A crawler's track idler is carried from one side only, by this axle. Measure from the inner face of its bearing pair, outward to the arm that holds it.

Two bearings, 20 × 47 × 14, fill 0 to 28 mm; their inner rings are 28.6 mm outside. A seal sleeve with a 20 mm bore follows, from 28 to 41 mm, then the arm, with a 20 mm bore, from 41 to 54 mm. An M12 × 30 bolt with a 5 mm washer on the arm's outer face must clamp rings, sleeve and arm together. The wheel's hub is closed on the inner side, with its floor at -5 mm.

When a stone jams the track, 4.5 kN acts across the axle at 7.5 mm. The axle does not turn. Grease surrounds it inside the hub, sludge outside. Yearly need: 60.

The load hangs 41 − 7.5 = 33.5 mm inboard of the arm, so bending at the arm's face sets the material. There the axle is 19.96 mm in diameter round an M12 thread: 4500 × 33.5 / 680 mm³ = 222 MPa, even if the clamped sleeve gives no help. That is beyond soft 304. Type 420, turned, hardened to 42 HRC and ground, has ample reserve.

A 26 mm head, 4 mm thick, holds the inner ring. It is smaller than the ring's 28.6 mm and leaves 1 mm to the hub's floor. A short relief behind it lets the ring seat squarely.

The bearing seat is ground to 20 mm. Beyond it the axle is 0.04 mm smaller, so sleeve and arm slide on. It ends 0.5 mm inside the arm's outer face, so the washer clamps the arm and not the axle. The thread is 28 mm deep for the 24.5 mm that engages.

CAD program (CadQuery, mm):

```python
"""Idler axle. It stands on its head: z = 0 is the head's free end, at -4 mm in the brief, and +z points outward to the arm."""

import cadquery as cq

B6204 = (20, 28.6, 47, 14)  # bore, inner ring, outside, width
IDLER_OUT = 82
IDLER_SEAT = 8
IDLER_CLIP = IDLER_SEAT + 2 * B6204[3]
STUB_HEAD_D, STUB_HEAD_L, STUB_PLAY, STUB_TAP, STUB_RELIEF_D, STUB_RELIEF_L = 26, 4, 0.04, 28, 19.4, 1.5
ARM_OUT = 131
ARM_T = 13
SLEEVE_L = ARM_OUT - IDLER_OUT - IDLER_CLIP
STUB_L = STUB_HEAD_L + 2 * B6204[3] + SLEEVE_L + ARM_T - 0.5
COARSE = {6: 1, 8: 1.25, 10: 1.5, 12: 1.75}
LEAD_IN = 0.5


def tapped(d, depth):
    """A blind tapped hole down from z = 0, with its core drilled three pitches deeper."""
    core, deep = (d - COARSE[d]) / 2, depth + 3 * COARSE[d]
    return (
        cq.Workplane("XZ")
        .polyline([(0, 0), (0, -deep - 0.6 * core), (core, -deep), (core, -depth), (d / 2, -depth), (d / 2, 0)])
        .close()
        .revolve(360, (0, 0), (0, 1))
    )


start, seats = STUB_HEAD_L + STUB_RELIEF_L, STUB_HEAD_L + 2 * B6204[3]
axle = (
    cq.Workplane("XY")
    .circle(STUB_HEAD_D / 2)
    .extrude(STUB_HEAD_L)
    .faces(">Z")
    .workplane()
    .circle(STUB_RELIEF_D / 2)
    .extrude(STUB_RELIEF_L)
    .faces(">Z")
    .workplane()
    .circle(B6204[0] / 2)
    .extrude(seats - start)
    .faces(">Z")
    .workplane()
    .circle((B6204[0] - STUB_PLAY) / 2)
    .extrude(STUB_L - seats)
    .faces("<Z or >Z")
    .edges()
    .chamfer(LEAD_IN)
    .cut(tapped(12, STUB_TAP).translate((0, 0, STUB_L)))
)

result = axle
```
